- Four posts carry the upper body of a floor robot over an open gap, and lead its cables up out of sight.
- Datum: top face of the lower deck. Lower deck 3 mm steel, hole 16.4 mm, with a 2 mm flange under it, hole 17 mm. Upper deck 3 mm steel, hole 17 mm, its underside at 42 mm.
- Plastic covers pass round the post with holes of 21.6 mm.
- Cables: the thickest bundle is two cores of 4.4 mm and a lead of 3 mm, 8.8 mm across.
- A laser scanner 118 mm away looks past; a post may hide 12° at most.
- Load: the 26 kg robot lifted by its upper body with a jerk of twice its weight. The front posts take the larger share, 161 N each.
- 6,000 a year.

Cables and the scanner's view set the size here, not strength. An 8.8 mm bundle with crimped ends needs room to be threaded, so the bore is 11 mm, with its mouths chamfered to spare the insulation. Round it, M16 × 1 ends pass the deck holes; the fine thread leaves more wall than a coarse one.

Between the decks the post is 20 mm across. Its shoulders bear on the steel round the holes, and from 118 mm away it hides just under 10°. The shoulders are 42 mm apart and set the gap. Each threaded end is 14 mm long: below, deck, flange and an 8 mm nut take 13 mm.

A 2 mm relief at each shoulder lets the parts seat fully. Its section is the weakest, 70 mm², and carries 161 N at about 2 MPa.

Aluminium 6061 turns fast from bar and is light. The post is painted black, threads masked.

The part in CadQuery (millimetres):

```python
"""Post."""

import cadquery as cq

POST_D = 20
POST_THREAD, POST_END, POST_BORE = 16, 14, 11  # M16 x 1
PLATE = 3
DECK_Z = 188
UPPER_DECK_Z = 233
DECK_TOP = DECK_Z + PLATE

POST_H = UPPER_DECK_Z - DECK_TOP
POST_SKIN = [
    (POST_THREAD / 2 - 0.8, POST_H + POST_END),
    (POST_THREAD / 2, POST_H + POST_END - 0.8),
    (POST_THREAD / 2, POST_H),
    (POST_D / 2, POST_H),
]
POST_RELIEF = (POST_THREAD - 1.5, 2)  # diameter, width
POST_MOUTH = [(POST_BORE / 2 + 0.8, POST_H + POST_END), (POST_BORE / 2, POST_H + POST_END - 0.8)]  # spares the cables

half = [*POST_MOUTH[::-1], *POST_SKIN]
post = (
    cq.Workplane("XZ")
    .polyline([*half, *((r, POST_H - z) for r, z in half[::-1])])
    .close()
    .revolve(360, (0, 0, 0), (0, 1, 0))
)
for z in (-POST_RELIEF[1], POST_H):
    post = post.cut(
        cq.Workplane("XY", origin=(0, 0, z))
        .circle(POST_D / 2)
        .circle(POST_RELIEF[0] / 2)
        .extrude(POST_RELIEF[1])
    )

result = post
```
